The lid of a benchtop chiller, about 2.6 kg, is screwed down at the rear only. This part is fixed under the lid and holds its front edge, with no screw to undo there. Dimensions are in mm: x back from the cabinet's front face, y from the centreline, z up from the bench.

- The lid's underside is at z 531.8. Its front edge has its inner face at x 1.2, and its sides are at y ±182.8.
- Below lies a flat steel flange with its upper face at z 514. The lid's front should rest on it.
- Two pins stand on that flange at x 21, y ±127. Each has a shoulder 5.5 in diameter and 2 high, under a head 8.5 in diameter.
- The lid is lowered 9 mm behind its final place and pushed forward. Its own rear edge must stop it, not the pins.
- The front may lift by 1 mm at most.
- Annual quantity: 3,000.

Lowering the lid and pushing it forward calls for keyholes. Each has a 10 mm hole that passes the pin's 8.5 mm head, and a 6.5 mm slot that runs back from it along the 5.5 mm shoulder. After the 9 mm push, the head overlaps the slot by 1 mm on each side.

The slot ends 1.5 mm beyond the shoulder, so the lid's rear edge meets the cabinet first.

The sheet is 1.2 mm thick under a 2 mm shoulder. The remaining 0.8 mm lets the lid slide freely and keeps its lift under 1 mm.

The keyholes must lie on the flange, almost 18 mm below the lid, so the part is a Z: a 16 mm strip under the lid for spot welds, a step down, and a shelf that runs forward and rests on the flange. At 290 mm wide, one piece holds both keyholes in line. It is DC01 steel, cut by laser, bent twice, and powder-coated with the lid after welding.

The part in FreeCAD (millimetres):

```python
"""Lid catch."""

import FreeCAD as App
import Part
from FreeCAD import Vector

SIDES = (-1, 1)
H = 514
LID = 19
T = 1.2
R = 2
LID_PIN_X = 21
LID_PIN_Y = 127
LID_SLIDE = 9
LID_PINS = [Vector(LID_PIN_X, s * LID_PIN_Y, H) for s in SIDES]


def rounded(shape, r, *corners):
    """Fillet the edges along y that pass through the points corners."""
    edges = [e for e in shape.Edges if any((e.CenterOfMass - c).Length < 1e-4 for c in corners)]
    return shape.makeFillet(r, edges)


def slot(start, end, r):
    """A slot from start to end along x, square at start and round at end."""
    side = Vector(0, r, 0)
    return Part.Face(Part.Wire([
        Part.LineSegment(start - side, end - side).toShape(),
        Part.Arc(end - side, end + Vector(r, 0, 0), end + side).toShape(),
        Part.LineSegment(end + side, start + side).toShape(),
        Part.LineSegment(start + side, start - side).toShape(),
    ]))


# corners of the two faces of the sheet
upper = [Vector(x, 0, z) for x, z in [(50, H + LID - T), (34, H + LID - T), (34, H + T), (3, H + T)]]
lower = [Vector(x, 0, z) for x, z in [(50, H + LID - 2 * T), (34 + T, H + LID - 2 * T), (34 + T, H), (3, H)]]

profile = Part.Face(Part.makePolygon(upper + lower[::-1] + upper[:1]))
profile.translate(Vector(0, -145, 0))
p = profile.extrude(Vector(0, 290, 0))
p = rounded(p, R, lower[1], upper[2])
p = rounded(p, R + T, upper[1], lower[2])

# keyholes
for pin in LID_PINS:
    hole = pin - Vector(LID_SLIDE, 0, 0)
    p = p.cut(Part.makeCylinder(10 / 2, T, hole))
    p = p.cut(slot(hole, pin + Vector(1, 0, 0), 3.25).extrude(Vector(0, 0, T)))

result = p.removeSplitter()
Part.show(result)
```
